The large joints of a robot arm are closed by cast covers, which fitters take off for service. The joint between cover and housing must keep out dust and splashes, IP54, and resist grease.

- The housing's rim is a Ø184 mm circle stretched by 28 mm toward −x; its wall is 5 mm thick. The cover has the same outline with a 4 mm wall.
- Four M4 screws pass through at x = 68.7 and −96.7, y = ±51.8 mm, from the centre of the unstretched circle. Round bosses of Ø11 mm surround them on both sides.
- With the screws tight, cover and housing should be 0.8 mm apart.
- The seal must not show outside the joint, and must stay in one piece when handled.
- Two per robot, 600 a year.

At 600 a year a moulded seal would need a tool for little gain, so this one is cut flat by laser from 1 mm NBR sheet. NBR stands grease. Closed to 0.8 mm, it is squeezed by 20 %.

The band follows the stretched outline, from Ø182 outside to Ø175 mm inside. It lies 1 mm back from the rim and stays out of sight. The cover's wall begins at Ø176 mm, so 3 mm of the 3.5 mm wide band is pressed.

The screws stand inside the band's line, where a plain ring would leave them unsealed. Round pads of Ø9.6 mm grow out of the band there, each with a 4.5 mm hole. They stay within the Ø11 mm bosses, leave 2.5 mm of rubber round the hole, and hold the thin ring in place on its screws during assembly.

The model, in CadQuery:

```python
"""Shoulder gasket."""

from math import cos, radians, sin
import cadquery as cq

CLEAR = {3: 3.4, 4: 4.5, 5: 5.5, 6: 6.6, 8: 9, 10: 11, 12: 13.5}
GASKET_SHEET = 1  # free
CAP_SCREW_ANGLE = 37
SHOULDER = dict(d=184, bulge=28, cap_screw=4)


def oval(d, bulge, height):
    """A plate with the outline of a circle, drawn out toward -x."""
    return cq.Workplane("XY").center(-bulge / 2, 0).slot2D(bulge + d, d).extrude(height)


def polar(r, angle):
    return r * cos(radians(angle)), r * sin(radians(angle))


def corners(x, y, at=(0, 0)):
    return [(at[0] + sx * x, at[1] + sy * y) for sx, sy in ((1, 1), (-1, 1), (-1, -1), (1, -1))]


def cap_screw_points(d, bulge, cap_screw):
    x, y = polar(d / 2 - 1.5 * cap_screw, CAP_SCREW_ANGLE)
    return corners(x + bulge / 2, y, (-bulge / 2, 0))


d, bulge, cap_screw = SHOULDER["d"], SHOULDER["bulge"], SHOULDER["cap_screw"]
points = cap_screw_points(d, bulge, cap_screw)

eyes = cq.Workplane("XY").pushPoints(points).circle(1.5 * cap_screw - 1.2).extrude(GASKET_SHEET)
holes = cq.Workplane("XY").pushPoints(points).circle(CLEAR[cap_screw] / 2).extrude(GASKET_SHEET)

gasket = (
    oval(d - 2, bulge, GASKET_SHEET)
    .cut(oval(d - 9, bulge, GASKET_SHEET))
    .union(eyes)
    .cut(holes)
)

result = gasket
```
